Driving a robot's forearm roll, this part takes 19 N m rated and 48 N m peak, in both directions at up to 283 rpm, from a planetary gearhead to a ring gear of 85 teeth, module 1.5, 20°, at 79.5 mm centres, in grease. Measured from the gearhead's face, its 14.02 mm shaft runs from 5 to 33.5 mm with a 5 mm wide key, 20 mm long, and an M5 thread in its end; the ring gear's teeth lie at 17.5 to 33.5 mm, those of a thin spring-loaded gear of the same size at 33.5 to 37.5 mm, and a needle bearing for a 15 mm journal at 43 to 55 mm. Ring gear and sprung gear slide on together from the free end, the sprung one with its flanks 0.3 mm proud of the pinion's, and 120 sets are built a year.

The centre distance fixes 21 teeth. At peak the tooth force is 48 / 0.01575 = 3.0 kN. Over 16 mm of face, with a Lewis factor of 0.33, that bends the root with about 380 MPa, which calls for a case-hardened steel: 16MnCr5, turned, hobbed and hardened.

The teeth run from 17 to 39 mm, so they cover both mating gears. A 27 mm hub behind them and a 14 mm bore take the keyed shaft, on which the pinion is shrunk. The keyway stops at 26 mm inside the closed bore, where a slotting tool has no run-out, so it is spark-eroded. An M5 screw through the nose holds it. The nose is ground to 14.99 mm for the needle bearing, so the pinion is carried on both sides of its teeth.

At the free end each flank is pointed by about 0.5 mm at 30°. That is more than the 0.3 mm offset, so the pinion itself winds up the sprung gear as it slides on.

The part in FreeCAD (millimetres):

```python
"""J4 pinion."""

import FreeCAD as App
import Part
from FreeCAD import Vector
from math import acos, atan2, cos, hypot, pi, radians, sin, tan

UP = Vector(0, 0, 1)
ORIGIN = Vector(0, 0, 0)
LEAD = 0.5  # lead-in chamfer of seats and spigots
ON_FIXED_CENTRES = 0.05
CLEARANCE = {3: 3.4, 4: 4.5, 5: 5.5, 6: 6.6, 8: 9, 10: 11, 12: 13.5, 16: 18}
KEYS = {9: (3, 1.8, 1.4), 12: (4, 2.5, 1.8), 14: (5, 3, 2.3), 17: (5, 3, 2.3), 19: (6, 3.5, 2.8), 24: (8, 4, 3.3)}  # DIN 6885 by shaft: width, depth in shaft, in hub


def turned(points):
    """A solid of revolution about z from its half section's points (r, z)."""
    corners = [Vector(r, 0, z) for r, z in points]
    return Part.Face(Part.makePolygon(corners + corners[:1])).revolve(ORIGIN, UP, 360)


def hull(circles, shrink, z):
    """The outline round circles (u, v, r), listed anticlockwise: arcs joined by their common tangents."""
    circles = [(u, v, r - shrink) for u, v, r in circles]
    pairs = list(zip(circles, circles[1:] + circles[:1]))
    normals = [atan2(b[1] - a[1], b[0] - a[0]) - acos((a[2] - b[2]) / hypot(b[0] - a[0], b[1] - a[1])) for a, b in pairs]

    def rim(c, angle):
        return Vector(c[0] + c[2] * cos(angle), c[1] + c[2] * sin(angle), z)

    edges = []
    for k, (a, b) in enumerate(pairs):
        before, after = normals[k - 1], normals[k]
        middle = before + (after - before) % (2 * pi) / 2
        edges.append(Part.Arc(rim(a, before), rim(a, middle), rim(a, after)).toShape())
        edges.append(Part.LineSegment(rim(a, after), rim(b, after)).toShape())
    return Part.Wire(edges)


class Gear:
    def __init__(self, module, teeth, play=ON_FIXED_CENTRES):
        self.module = module
        self.teeth = teeth
        self.play = play

    def thinning(self):
        return self.play * self.module

    def radius(self, modules=0):
        return self.module * (self.teeth / 2 + modules)

    def half_angle(self, r):
        """Half a tooth's angle at a radius, on a 20 degree involute."""
        def involute(a):
            return tan(a) - a

        base = self.radius() * cos(radians(20))
        return (pi * self.module / 2 - self.thinning()) / (2 * self.radius()) + involute(radians(20)) - involute(acos(base / max(r, base)))

    def outline(self, z):
        """All teeth, the first on +x."""
        root, tip = self.radius(-1.25), self.radius(1)
        foot = max(root, self.radius() * cos(radians(20)))
        middle = (foot + tip) / 2

        def spot(r, side, k):
            a = 2 * pi * k / self.teeth + side * self.half_angle(r)
            return Vector(r * cos(a), r * sin(a), z)

        edges = []
        for k in range(self.teeth):
            if foot > root:
                edges.append(Part.LineSegment(spot(root, -1, k), spot(foot, -1, k)).toShape())
            edges.append(Part.Arc(spot(foot, -1, k), spot(middle, -1, k), spot(tip, -1, k)).toShape())
            edges.append(Part.Arc(spot(tip, -1, k), spot(tip, 0, k), spot(tip, 1, k)).toShape())
            edges.append(Part.Arc(spot(tip, 1, k), spot(middle, 1, k), spot(foot, 1, k)).toShape())
            if foot > root:
                edges.append(Part.LineSegment(spot(foot, 1, k), spot(root, 1, k)).toShape())
            edges.append(Part.LineSegment(spot(root, 1, k), spot(root, -1, k + 1)).toShape())
        return Part.Face(Part.Wire(edges))


def cut_teeth(blank, gear, z0, z1):
    """Cuts the tooth gaps into the blank."""
    teeth = gear.outline(z0).extrude(Vector(0, 0, z1 - z0))
    rim = Part.makeCylinder(gear.radius(2), z1 - z0, Vector(0, 0, z0))
    return blank.cut(rim.cut(teeth))


def cut_keyway(hub, shaft, z0, z1):
    """A hub's keyway, on +x."""
    width, _, depth = KEYS[shaft]
    return hub.cut(Part.makeBox(shaft / 2 + depth, width, z1 - z0, Vector(0, -width / 2, z0)))


HK1512 = (15, 21, 12)  # needle bearing: bore, outside and width
KEY_L = {12: 16, 14: 20, 17: 32}  # by shaft
J4_PINION = Gear(1.5, 21)
BULKHEAD = 337
GEARHEAD_SHAFT = 14
J4_PINION_Z = (354, 376)
J4_BEARING_Z = 383
J4_CHAMBER_END = J4_BEARING_Z - 4
STEADY_Z = J4_CHAMBER_END + 1  # a needle bearing carries the pinion's nose; its seat in light alloy is R6
POINTING, POINTING_ANGLE, POINTING_DEPTH = [(14.7, 0, 1.25), (18.2, 0, 2.7)], 30, 1.6  # the cone that runs along each gap, where it meets the end face
GEARHEAD_SHOULDER, GEARHEAD_REACH, J4_NOSE_END = 5, 33.5, STEADY_Z + HK1512[2] - BULKHEAD
J4_PINION_TEETH = tuple(z - BULKHEAD for z in J4_PINION_Z)
J4_KEYWAY = (GEARHEAD_SHOULDER, GEARHEAD_SHOULDER + KEY_L[GEARHEAD_SHAFT] + 1)

hub_r, tip_r, nose_r, bore_r = 27 / 2, J4_PINION.radius(1), (HK1512[0] - 0.01) / 2, GEARHEAD_SHAFT / 2
z0, z1 = J4_PINION_TEETH

pinion = turned([
    (0, GEARHEAD_SHOULDER),
    (hub_r - LEAD, GEARHEAD_SHOULDER),
    (hub_r, GEARHEAD_SHOULDER + LEAD),
    (hub_r, z0),
    (tip_r - LEAD, z0),
    (tip_r, z0 + LEAD),
    (tip_r, z1 - LEAD),
    (tip_r - LEAD, z1),
    (nose_r, z1),
    (nose_r, J4_NOSE_END - LEAD),
    (nose_r - LEAD, J4_NOSE_END),
    (0, J4_NOSE_END),
])
# the seam of the turned faces lies in a tooth gap
pinion = pinion.rotated(ORIGIN, UP, 180 / J4_PINION.teeth)

bore = turned([
    (0, GEARHEAD_SHOULDER),
    (bore_r + LEAD, GEARHEAD_SHOULDER),
    (bore_r, GEARHEAD_SHOULDER + LEAD),
    (bore_r, GEARHEAD_REACH + 0.5),
    (0, GEARHEAD_REACH + 0.5),
])
pinion = pinion.cut(bore)

pinion = cut_teeth(pinion, J4_PINION, z0, z1)
gap = Part.makeLoft([hull(POINTING, deep * tan(radians(POINTING_ANGLE)), z1 - deep) for deep in (0, POINTING_DEPTH)], True, True)
pinion = pinion.cut([gap.rotated(ORIGIN, UP, (k + 0.5) * 360 / J4_PINION.teeth) for k in range(J4_PINION.teeth)])
pinion = cut_keyway(pinion, GEARHEAD_SHAFT, *J4_KEYWAY)
pinion = pinion.cut(Part.makeCylinder(CLEARANCE[5] / 2, J4_NOSE_END - GEARHEAD_REACH + 0.01, Vector(0, 0, GEARHEAD_REACH)))

result = pinion.removeSplitter()
Part.show(result)
```
